A crane's power cable hangs down to a socket on the side of a grab, and its pull must be taken off the plug by an anchor on the grab's steel top flange. The flange's rim is 1,000 mm across and 40 mm high; measured from the middle of that height, the socket's box begins 50 mm below and stands out 64 mm from the rim. The cable grip ends in a shackle with a 20 mm pin and a 28 mm jaw, and pulls with 1 kN, or 2 kN when the reel jerks, anywhere from straight up to straight out, outdoors; 40 are needed a year.

An upright plate, welded edge-on to the rim, takes both directions of pull in its own plane. I laser cut it from 12 mm S355, which goes easily into the 28 mm jaw.

The hole is 24 mm, so the 20 mm pin can tilt, and 13 mm of steel remain round it. Its centre is 35 mm from the rim. The rounded end reaches 25 mm below the middle of the flange and stays 25 mm above the socket's box.

The foot is 30 mm high on the 40 mm rim, which leaves 5 mm above and below for the weld. An upward jerk bends the foot with 2,000 × 35 / (12 × 30² / 6) = 39 MPa.

The model, in OpenSCAD:

```openscad
// Cable eye.

$fn = 96;

cable_eye_t = 12;
cable_eye_r = 25;
cable_eye_hole = 24;
cable_eye_out = 35;
cable_eye_foot = 30;

eps = 0.01;

// A round end at the origin, tapering to a foot at x = reach.
module tapered_eye(radius, reach, foot) {
    hull() {
        circle(r = radius);
        polygon([[0, 0], [reach, -foot / 2], [reach, foot / 2]]);
    }
}

difference() {
    linear_extrude(height = cable_eye_t)
        tapered_eye(cable_eye_r, cable_eye_out, cable_eye_foot);
    translate([0, 0, -eps])
        cylinder(h = cable_eye_t + 2 * eps, d = cable_eye_hole);
}
```
